A servo has to be joined to a planetary reducer inside a closed housing, and its heat has to get out. Datum: motor axis, z = 0 on the motor's flange, the reducer at +z.

Motor: 60 mm square, 50 mm pilot 3 mm high, four M5 on a 70 mm circle at 45°. Reducer: back face at z = 28 with a 50 mm recess 3 mm deep and four M4 on 39.5 mm at 0°. Its collet, 27 mm across, turns between z = 9 and 25; its screw is tightened from −y at x = 9.5, z = 14. The key for the reducer's own screws must pass at (±36.5, ±15.1).

The housing offers two heat ledges at z = 13.4, x = 46 to 60 on both sides, 54 mm long. Soft pads there should end up 1.4 mm thick. The way in is 126 mm wide. Motor torque peaks at 3.8 N m. We build 180 a year.

The adapter must centre two machines and conduct heat, so I mill it from 6061-T6, a good conductor, in three set-ups. A casting would need nearly all its faces machined anyway.

A 62 mm square block bridges the 28 mm. A 49.98 mm spigot enters the reducer, and a 50.03 mm recess takes the motor's pilot. The 29 mm bore leaves 1 mm round the collet. The M4 screws go in from the motor's side, sunk in 8 mm counterbores, so the motor's pilot closes over them.

Two wings widen the block to 120 mm, which still passes the 126 mm opening. They are 12 mm thick, which puts their faces 1.4 mm from the ledges and squeezes the pads as asked. Four 9 mm holes in the wings let the key through to the reducer's screws, and a 6 mm hole in one side leads to the collet.

The model, in build123d:

```python
"""Motor adapter. Between reducer and motor; z = 0 on the motor's flange."""

from math import cos, radians, sin, tan
from build123d import *

PITCH = {3: 0.5, 4: 0.7, 5: 0.8, 6: 1, 8: 1.25, 12: 1.75}
TAP_DRILL = {3: 2.5, 4: 3.3, 5: 4.2, 6: 5, 8: 6.8, 12: 10.2}
CLEARANCE = {3: 3.4, 4: 4.5, 5: 5.5, 6: 6.6, 8: 9, 12: 13.5}
SLIP = 0.03
LEAD_IN = 0.5
RED_BOLTS = 79
MOTOR_PILOT = 50
MOTOR_BOLTS = 70
ADAPTER_W, ADAPTER_L, ADAPTER_CORNER, ADAPTER_BORE, ADAPTER_BOLTS = 62, 28, 5, 29, 39.5
ADAPTER_SPIGOT, ADAPTER_SPIGOT_D, ADAPTER_RECESS, ADAPTER_GRIP, MOTOR_THREAD_L = 3, 49.98, 4, 12, 11
WING_W, WING_T, WING_HOLE = 120, 12, 9
KEY_HOLE = 6
KEY_HOLE_L = 25
KEY_HOLE_Z = 14
COLLET_SCREW_X = 9.5


def polar(r, angle):
    return r * cos(radians(angle)), r * sin(radians(angle))


def circle_of(d, count, start=0):
    return [polar(d / 2, start + k * 360 / count) for k in range(count)]


def slope(angle):
    return tan(radians(angle))


REDUCER_SCREWS = circle_of(RED_BOLTS, 8, 22.5)
ADAPTER_SCREWS = circle_of(ADAPTER_BOLTS, 4)
WING_HOLES = [(x, y) for x, y in REDUCER_SCREWS if abs(y) < ADAPTER_W / 2]
MOTOR_SCREWS = circle_of(MOTOR_BOLTS, 4, 45)
UP = (Align.CENTER, Align.CENTER, Align.MIN)


def upward(face):
    return face if face.normal_at().Z > 0 else -face


def outline(corners, plane=Plane.XY):
    """A closed sketch through corners (u, v), or (u, v, radius) where the corner is rounded."""
    with BuildSketch() as sketch:
        with BuildLine():
            Polyline([c[:2] for c in corners], close=True)
        make_face()
        for c in corners:
            if len(c) > 2 and c[2]:
                fillet(sketch.vertices().sort_by_distance((*c[:2], 0))[0], c[2])
    return plane * upward(sketch.face())


def turned(corners):
    """The solid of revolution about z of a half section (r, z)."""
    with BuildPart() as body:
        revolve(outline(corners, Plane.XZ), Axis.Z)
    return body.part


def drilled(d, depth):
    """A blind hole along -z with its drill point."""
    return turned([(0, 0), (d / 2, 0), (d / 2, -depth), (0, -depth - d / 2 / slope(59))])


def tap_drill_depth(d, depth):
    return depth + 3 * PITCH[d]


def tapped(d, depth):
    """A blind thread along -z, with the tap drill three pitches deeper."""
    r, deep = TAP_DRILL[d] / 2, tap_drill_depth(d, depth)
    return turned([(0, 0), (d / 2, 0), (d / 2, -depth), (r, -depth), (r, -deep), (0, -deep - r / slope(59))])


def bored(d, depth, lead_in=LEAD_IN):
    """A flat-bottomed seat along -z with a lead-in."""
    mouth = [(d / 2 + lead_in, 0), (d / 2, -lead_in)] if lead_in else [(d / 2, 0)]
    return turned([(0, 0), *mouth, (d / 2, -depth), (0, -depth)])


def sink(cutter, places, plane=Plane.XY):
    """Subtracts a hole at each place on a plane."""
    add([plane * Pos(*p) * cutter for p in places], mode=Mode.SUBTRACT)


def level(z):
    return Plane.XY.offset(z)


def from_below(cutter):
    return cutter.solid().mirror(Plane.XY)


with BuildPart() as adapter:
    with BuildSketch():
        RectangleRounded(WING_W, ADAPTER_W, ADAPTER_CORNER)
    extrude(amount=WING_T)
    Box(ADAPTER_W, ADAPTER_W, ADAPTER_L, align=UP)
    sink(bored(WING_HOLE, WING_T, 0), WING_HOLES, level(WING_T))  # for the key of the reducer's screws
    r, top = ADAPTER_SPIGOT_D / 2, ADAPTER_L + ADAPTER_SPIGOT
    add(turned([(0, ADAPTER_L), (r, ADAPTER_L), (r, top - LEAD_IN), (r - LEAD_IN, top), (0, top)]))
    sink(from_below(bored(MOTOR_PILOT + SLIP, ADAPTER_RECESS)), [(0, 0)])  # 60 frame servo
    sink(bored(ADAPTER_BORE, top, 0), [(0, 0)], level(top))
    sink(bored(CLEARANCE[4], top, 0), ADAPTER_SCREWS, level(top))
    sink(bored(8, top - ADAPTER_GRIP, 0), ADAPTER_SCREWS, level(top - ADAPTER_GRIP))
    sink(from_below(tapped(5, MOTOR_THREAD_L)), MOTOR_SCREWS)
    sink(drilled(KEY_HOLE, KEY_HOLE_L), [(COLLET_SCREW_X, KEY_HOLE_Z)], Plane.XZ.offset(ADAPTER_W / 2))  # for the key of the collet

result = adapter.part
```
